On a sample changer, a sliding arm rides on a turntable. This part stands between them and guides the arm.

Datum: the turning axis; z = 0 on the turntable's seats; x along the arm, nose at −x; mm.

- Turntable: M4 threads at (34, 0) and (45, 0); holes of 3.3 at (−26, ±9); its top around the seats is at z = −5.
- Arm: two 6 mm rods at y = ±7.5, z = 13, in bought dry bushes 8 across and 4 long. Its rod supports stop against this part at x = −28 and 19.
- With the arm run fully out to −x, everything beyond x = 28.5 lies open from above.
- Belt clamp: seat at z = 18.5, one screw at (−25, 0.5).
- Flat cable, 8 wide: rises near y = 13 and is taped down at y = 8.5, z = 18.5.
- Load: 30 N down on the nose at x = −181.
- 3,000 a year.

Bush load falls as the bushes move apart, so the two lugs stand as far apart as the arm's stops allow, 41 mm between centres. With 30 N on the nose, the far lug holds 30 × 156 / 41 = 114 N and the near one 144 N.

Lugs, foot and cable support come out of one aluminium die casting. The bush seats are then reamed through both lugs in line, since two separately made seats could bind the rods. The lugs are 5.6 mm thick, and a 2.4 mm web joins them.

The 4 mm foot has two pegs of 3.15 mm for the turntable's holes. Its tail carries the two screw holes out to where they lie open once the arm is run out, so the finished arm can be fitted from above. Ribs under the tail stiffen it.

A bridge 1.3 mm thick between the lugs carries the cable, which comes up through the window below it.

The part in build123d (millimetres):

```python
"""Pedestal. The turntable's seats, z = 0 in the brief, lie at z = 90 here; x and y are the same."""

from functools import cache
from build123d import *

XY = Plane.XY
XZ = Plane.XZ
YZ = Plane.YZ
CUT = Mode.SUBTRACT
DOWN = (0, 0, -1)
SHUT_OFF = 3
TABLE_TOP = 85
ROD_Y = 7.5
ROD_Z = 103
BUSH_D = 8
LUG_X = (-25, 16)
LUG_TOP = 108.5
FOOT_Z, FOOT_TOP, CLAMP_SCREW = 90, 94, (LUG_X[0], 0.5)
FOOT_PLAN = [(-29, -15.5), (20, -15.5), (25, -9.5), (50.5, -9.5), (50.5, 9.5), (25, 9.5), (20, 15.5), (-29, 15.5)]
FOOT_SCREWS, FOOT_PEGS = [(34, 0), (45, 0)], [(LUG_X[0] - 1, y) for y in (-9, 9)]  # the screws lie open when the arm is run out
RODS = [(-ROD_Y, ROD_Z), (ROD_Y, ROD_Z)]
FLEX_Y = 8.5
BRIDGE_T = 1.3
CAST_PILOT = 1.9


def outline(points, r=0, inset=0):
    with BuildSketch() as sketch:
        Polygon(*points, align=None)
        if inset:
            offset(amount=-inset, kind=Kind.INTERSECTION)
        if r:
            fillet(sketch.vertices(), r)
    return sketch.sketch


def rect(u0, u1, v0, v1, r=0):
    return outline([(u0, v0), (u1, v0), (u1, v1), (u0, v1)], r)


def discs(spots, d):
    with BuildSketch() as sketch:
        with Locations(*spots):
            Circle(d / 2)
    return sketch.sketch


def pad(plane, sketch, start, end, draft=0, mode=Mode.ADD):
    """Extrudes a sketch from start to end on the axis square to its plane; the sides lean in by draft."""
    axis, solids = Vector(*map(abs, plane.z_dir)), []
    way = axis * (end - start)
    for face in sketch.faces():
        solid = Solid.extrude(Pos(axis * start) * plane.location * face, way)
        sides = [f for f in solid.faces() if abs(f.normal_at().dot(axis)) < 0.5]
        solids.append(solid.draft(sides, Plane(axis * start, z_dir=way), draft) if draft else solid)
    return add(solids, mode=mode)


def spun(profile, mode=Mode.ADD):
    """Revolves (radius, z) points about z."""
    return revolve(XZ * outline(profile), Axis.Z, mode=mode)


def drilled(holes):
    """Cuts holes (mouth, direction, size, depth), each with the drill's point."""
    drills = []
    for at, along, d, depth in holes:
        with BuildPart() as drill:
            spun([(0, 0), (d / 2, 0), (d / 2, depth), (0, depth + 0.3 * d)])
        drills.append(Plane(at, z_dir=along) * drill.part)
    add(drills, mode=CUT)


LUG_T, CLAMP_PILOT = 5.6, ((*CLAMP_SCREW, LUG_TOP), DOWN, CAST_PILOT, 8.2)


def bridge_window(mode):
    """The room under the bridge, up which the flat cable comes."""
    pad(XY, rect(LUG_X[0] + LUG_T / 2, LUG_X[1] - LUG_T / 2, 4, 13.1), LUG_TOP - BRIDGE_T, FOOT_Z, -SHUT_OFF, mode)


def rod_cores(x, out, mode):
    pad(YZ, discs(RODS, BUSH_D - 0.5), x + out * 3.2, x - out * 3.2, 3, mode)


@cache
def pedestal_casting():
    with BuildPart() as pedestal:
        pad(XY, outline(FOOT_PLAN, 1), FOOT_Z, FOOT_TOP, 2)
        for x in LUG_X:
            pad(XY, rect(x - LUG_T / 2, x + LUG_T / 2, -13, 13, 1), LUG_TOP, FOOT_TOP, -1)
        pad(XY, rect(*LUG_X, -1.2, 1.2), ROD_Z + 2, FOOT_TOP, -1.5)
        pad(XY, rect(*LUG_X, FLEX_Y - 4.2, FLEX_Y + 4.1), LUG_TOP - BRIDGE_T, LUG_TOP)
        pad(XY, rect(14.5, 49.5, -9, -6.6) + rect(14.5, 49.5, 6.6, 9), FOOT_Z, TABLE_TOP + 1, 2)
        pad(XY, discs(FOOT_PEGS, 3.15), FOOT_Z, FOOT_Z - 3, 2)
        pad(XY, discs(FOOT_SCREWS, 4.5), FOOT_Z, FOOT_TOP, -3, CUT)
        bridge_window(CUT)
        for x, out in zip(LUG_X, (-1, 1)):
            rod_cores(x, out, CUT)
    return pedestal.part


with BuildPart() as pedestal:
    add(pedestal_casting())
    pad(YZ, discs(RODS, BUSH_D), LUG_X[0] - 4, LUG_X[1] + 4, mode=CUT)  # reamed H7 in line
    drilled([CLAMP_PILOT])

result = pedestal.part
```
